When a boat has lost all power, one person turns its sail from the deck with a wrench, through a small bevel gearbox below. The part wanted carries that turn down. The gearbox has an upright hexagon socket, 17.1 mm across flats and 15 deep, with its floor 550 mm above the keel. A plug screwed into the deck ends at 1,086 mm. A plastic guide bush with a hexagon bore of 17.4 mm surrounds the part from 1,041 to 1,066 mm, and the wrench needs a grip above that. On the way the part passes a 26 mm hole in a plate. The torque is 33 N·m, the air damp and salty, and years may pass between uses. 24 a year.

The socket below and the wrench above both want a hexagon, so the whole part is a length of 17 mm hexagon bar, sawn off with nothing machined on it. It must still turn after years in salty air, hence 316 stainless steel.

A hexagon's flats are stressed slightly more than a round bar of 17 mm would be: 33 N·m gives 33,000 / (0.188 × 17³) = 36 MPa in shear, and annealed 316, which yields at 205 MPa in tension, yields in shear at about 0.577 × 205 = 118 MPa.

At 535 mm long it stands on the socket's floor and ends 1 mm under the deck's plug. The plug therefore keeps it from climbing out of the gearbox, and no clip or pin is needed. About 19 mm of hexagon stand above the guide bush for the wrench. Across its corners the bar measures 19.6 mm, so it turns freely in the 26 mm hole.

The model, in FreeCAD:

```python
"""Hand shaft. Hexagon bar; the deck's plug keeps it down in the mitre gearbox. Drawn upward from its lower end, which stands 550 above the keel."""

import math

import FreeCAD as App
import Part
from FreeCAD import Vector

DECK_Z = 1100
BLANK_STUD = 14
SEAT_Z = 478
ARM_T = 12
WORM_UP = 45
MITRE = 60
HAND_HEX = 17
HEX_DEEP = 15
SLEW_Z = SEAT_Z + ARM_T
WORM_Z = SLEW_Z + WORM_UP
HAND_SHAFT_Z = WORM_Z + MITRE / 2 - HEX_DEEP
HAND_SHAFT_L = DECK_Z - BLANK_STUD - 1 - HAND_SHAFT_Z
flats = HAND_HEX
height = HAND_SHAFT_L

radius = flats / 2 / math.cos(math.radians(30))
corners = [
    Vector(radius * math.cos(math.radians(60 * i)), radius * math.sin(math.radians(60 * i)), 0)
    for i in range(6)
]
hexagon = Part.Face(Part.makePolygon(corners + [corners[0]]))

result = hexagon.extrude(Vector(0, 0, height))
Part.show(result)
```
